In a smell detector, a plastic chip 40 x 30 mm with living cells must be kept at 37 °C while a camera looks at its middle from below. The part wanted here warms it. The chip slides in along y, arriving 0.3 mm too low, and is then pressed down with 18 N. A sapphire window, 16 x 1 mm, must touch the chip under the cells. A blue beam 3 mm wide comes up at 45°, aimed at a point on the axis 0.5 mm above the chip's underside. Stuck below are a heater ring, 22 mm outside and 14 inside, a thermostat 13.5 x 5.4 mm at y = 14.4 and a sensor film 8 x 3.6 mm at y = -14. Four countersunk M2 screws at (±11.5, ±17.5) hold it to a frame of 30 x 42 mm, between the chip carrier's ledges, 30.6 mm apart. Yearly need: 100.

Aluminium spreads the heater's warmth evenly, and a vise and two set-ups make the part: 30 x 42 x 3 mm, milled, turned over and faced. It is anodised black so that it doesn't throw blue light back at the camera.

The sapphire lies flush in a seat of 16.1 mm, 1 mm deep, on a ledge about 1 mm wide. It carries heat across the hole to the cells. The hole is 14 mm, like the heater's inside. At the plate's underside the slanted beam is 3.5 mm off the axis and reaches 3.5 + 1.5 x 1.41 = 5.6 mm, so it clears the 7 mm radius.

The chip comes in 0.3 mm low, so the whole top edge has a 1 mm chamfer and the chip rides up on it. The screws are countersunk to just below the face, because the chip slides over them.

The model, in CadQuery:

```python
"""Heat plate."""

import cadquery as cq


def corners(x, y):
    return [(i * x, j * y) for i in (-1, 1) for j in (-1, 1)]


BLOCK, BLOCK_ROUND = (30, 42, 22), 2
STAGE_SCREWS = corners(11.5, 17.5)
HEAT_PLATE_T = 3
HEAT_WINDOW_D = 14
EDGE_BREAK = 1
SAPPHIRE, SAPPHIRE_SEAT_D = (16, 1), 16.1  # carries the heat across the window to the cells
CLEAR = {1.6: 1.8, 2: 2.4, 3: 3.4}
SINK_D = 4.6


plate = (
    cq.Workplane("XY")
    .box(BLOCK[0], BLOCK[1], HEAT_PLATE_T, centered=(True, True, False))
    .edges("|Z")
    .fillet(BLOCK_ROUND)
    .faces(">Z")
    .edges()
    .chamfer(EDGE_BREAK)  # the chip rides up on it
    .faces(">Z")
    .workplane(origin=(0, 0, HEAT_PLATE_T))
    .cboreHole(HEAT_WINDOW_D, SAPPHIRE_SEAT_D, SAPPHIRE[1])
    .faces(">Z")
    .workplane(origin=(0, 0, HEAT_PLATE_T))
    .pushPoints(STAGE_SCREWS)
    .cskHole(CLEAR[2], SINK_D, 90)
)

result = plate
```
